We need the joint between a pipe elbow and the aluminium boom that holds a robot's water hose. Someone will lean on the hose end: 100 N, 686 mm from the elbow's face. Water passes through at 6 bar and 12 l/min.

The elbow has a G1/2 female thread, 16 mm deep, behind a flat face 27 mm across. The boom is a 22 mm tube with a 12 mm bore. From its end come an 18 mm nose 6 mm long, a G1/2 male thread up to 22 mm, a round relief up to 26 mm, and a 21.95 mm journal up to 51 mm. The aluminium thread mustn't carry the bending. The joint is outdoors and stays together for life. Yearly number: 200.

The bending has to reach the elbow without passing through the boom's thread. So the part is a sleeve: its mouth holds the journal in a plain 22 mm socket 26 mm long, and the G1/2 thread lies deeper, behind it. The boom's nose seats on a floor 6 mm from the elbow's face. The core is bored 19 mm wide before the thread is cut; 19.5 mm would be too much for G1/2, where 19.17 mm is the limit.

I turn it from 28 mm hexagon bar in stainless 304. A 12 mm collar keeps the hexagon for a spanner; beyond it the sleeve is 26 mm round. At the socket's inner end the sleeve alone would see 65.6 N m / 841 mm³ = 78 MPa.

The stud is 15 mm long, so it doesn't bottom in the elbow. Its relief is round, 18.4 mm at the root, with an 8 mm water way. Even if the collar's face lifted, 68.8 N m / 590 mm³ gives 117 MPa there. A full half round would run out to 22.4 mm at the collar's face, where the elbow's thread is 20.96 mm wide, and they would meet 0.13 mm too early. So the curve stands 0.4 mm nearer to the collar and stops at its face, 20 mm wide. The elbow's mouth needs only the usual bevel of a pipe fitting, at 90 degrees and as wide as its thread. Tightened with 60 N m, the collar stays seated and helps. Powder coat is kept off threads, socket and seat. Parallel threads don't seal by themselves, so both get anaerobic thread sealant, which also locks them. Retaining compound fills the journal's 0.05 mm gap: the socket takes the bending without play, and no water stands between aluminium and stainless.

CAD program (build123d, mm):

```python
"""Boom root. z = 0 is drawn onto the elbow's face with 60 N m. Inside, from the mouth: a plain socket for the boom's journal, G1/2, and the floor for its nose."""

from build123d import *

G12 = (20.96, 1.814, 19)  # diameter, pitch, and the core's bore, which may be 19.17 at most
WATER_WAY = 8
BOOM_D = 22
BOOM_THREAD = 16
G12_RELIEF = (18.4, 4)
RELIEF_SHIFT = 0.4  # the stud's relief stands so much nearer to the collar, and ends at its face inside the elbow's thread
ROOT_HEX, ROOT_COLLAR, ROOT_STUD, ROOT_D, ROOT_FLOOR = 28, 12, 15, 26, 6  # a stainless sleeve carries the boom; lengths from the elbow's face
BOOM_NOSE, BOOM_JOURNAL = (18, 6), 24  # the nose seats on the sleeve's floor; the journal takes the bending, 66 MPa at 100 N
BOOM_RELIEF = BOOM_NOSE[1] + BOOM_THREAD + G12_RELIEF[1] / 2
BOOM_SOCKET = BOOM_RELIEF + G12_RELIEF[1] / 2 + BOOM_JOURNAL


def half_section(corners):
    """A turned piece's half section about z, through (diameter, z) or (diameter, z, chamfer)."""
    points, line = [Vector(c[0] / 2, c[1]) for c in corners], []
    for k, (corner, p) in enumerate(zip(corners, points)):
        line += [p + (q - p).normalized() * corner[2] for q in (points[k - 1], points[(k + 1) % len(points)])] if len(corner) > 2 else [p]
    with BuildSketch(Plane.XZ) as sketch:
        with BuildLine():
            Polyline(*line, close=True)
        make_face()
    return sketch.sketch


def hexagon(flats, turn=30):
    with BuildSketch() as sketch:
        RegularPolygon(flats / 2, 6, major_radius=False, rotation=turn)
    return sketch.sketch


(thread, pitch, core), (relief, wide), mouth = G12, G12_RELIEF, ROOT_FLOOR + BOOM_SOCKET
first, last = ROOT_FLOOR + BOOM_NOSE[1] - 3, ROOT_FLOOR + BOOM_RELIEF
with BuildPart() as root:
    extrude(Plane.XY.offset(-ROOT_STUD) * hexagon(ROOT_HEX, 0), amount=ROOT_STUD + mouth, dir=(0, 0, 1))
    revolve(half_section([(WATER_WAY, -ROOT_STUD), (thread, -ROOT_STUD, 1.4), (thread, 0), (40, 0), (40, ROOT_COLLAR), (ROOT_D, ROOT_COLLAR), (ROOT_D, mouth, 0.8),
                          (BOOM_D, mouth, 0.5), (BOOM_D, last), (thread, last), (thread, first), (core, first), (core, ROOT_FLOOR), (WATER_WAY, ROOT_FLOOR)]), Axis.Z, mode=Mode.INTERSECT)
    with BuildPart(mode=Mode.SUBTRACT):  # the relief's curve stops at the collar's face
        with Locations((0, 0, RELIEF_SHIFT - wide / 2)):
            Torus((relief + wide) / 2, wide / 2)
        Cylinder(relief, wide, align=(Align.CENTER, Align.CENTER, Align.MIN), mode=Mode.SUBTRACT)

result = root.part
```
